Five thin wires leave a motor's encoder cover through a drilled hole, into a plastic cable outlet screwed on outside. Seal the joint, and keep the hole's edge from cutting the wires.

Zero is the centre of the cover's flat. The outlet's plate is 15 x 22 mm with 1 mm corner radii. Its screws are at (4.8, 8.5) and (-4.8, -8.5). In those two corners it stands on feet that reach 1.9 mm inward from each screw's centre and hold it 1.4 mm off the flat. The hole is 5.6 mm across, at (-3, 6), through a metal wall about 5 mm thick at the hole's middle and 6.8 mm at its +y edge. The wires form a bundle 2.4 mm thick and turn sideways just inside.

Splashes, some oil, up to 95 °C. 10,000 a year.

Seal and edge guard can be one piece, which cannot be left out or lost at assembly. That needs a moulded shape, not cut sheet, and NBR stands the oil.

The flat part follows the outlet's plate and is 1.8 mm thick. In the 1.4 mm gap it is squeezed by about a fifth. Two corners are left out, with 0.2 mm to spare round the feet, so that the feet reach the metal and set the squeeze.

From its underside a tube, 5.6 mm across, fills the hole. It is 7.5 mm long, so it stands a little over 2 mm out of the wall at the hole's middle and 0.7 mm past the edge where the wall is thickest. A tube of 6.2 mm would stop 0.6 mm short there. Only the rubber's 0.9 mm thickness would then hold the wires away from the drilled edge, which would lie bare: a wire pulled tight round the turn could rub on it and be cut. Between the tube's end and the plug on the encoder board, 4.1 mm is left for the wires to turn in. The turn stays a spot to check on the first build. The tube also reaches about 2 mm in over that board's rim and just touches it, so the board's designer is asked to keep parts off that spot. The 3.8 mm bore gives the 2.4 mm bundle room to be drawn through.

The model, in CadQuery:

```python
"""Signal gasket. With a grommet that lines the hole in the cover."""

import math
import cadquery as cq

PLATE = (15, 22)
PLATE_R = 1
OUTLET_SCREWS = [(4.8, 8.5), (-4.8, -8.5)]
FOOT_R, FOOT_PLAY = 1.9, 0.2  # feet under the screws set the gaskets' squeeze
ELBOW_AT = (-3, 6)
ELBOW_GASKET_T = 1.8
SIGNAL_HOLE, GROMMET_BORE, GROMMET_L = 5.6, 3.8, 7.5  # long enough to pass the hole's edge where the wall is thickest, 6.8


def corner_pads(screws, radius, height, play=0):
    """A pad round each screw that runs out over its corner."""
    side = 4 * radius + 2 * play
    return (
        cq.Workplane("XY")
        .pushPoints([(x + math.copysign(radius, x), y + math.copysign(radius, y)) for x, y in screws])
        .rect(side, side)
        .extrude(height)
        .edges("|Z")
        .fillet(radius + play)
    )


def gasket_outline(height):
    """The plate's, without the two corners where its feet stand."""
    return (
        cq.Workplane("XY")
        .rect(*PLATE)
        .extrude(height)
        .edges("|Z")
        .fillet(PLATE_R)
        .cut(corner_pads(OUTLET_SCREWS, FOOT_R, height, FOOT_PLAY))
    )


grommet = cq.Workplane("XY").center(*ELBOW_AT).circle(SIGNAL_HOLE / 2).extrude(-GROMMET_L)

result = (
    gasket_outline(ELBOW_GASKET_T)
    .union(grommet)
    .faces("<Z")
    .workplane(centerOption="CenterOfMass")
    .hole(GROMMET_BORE)
)
```
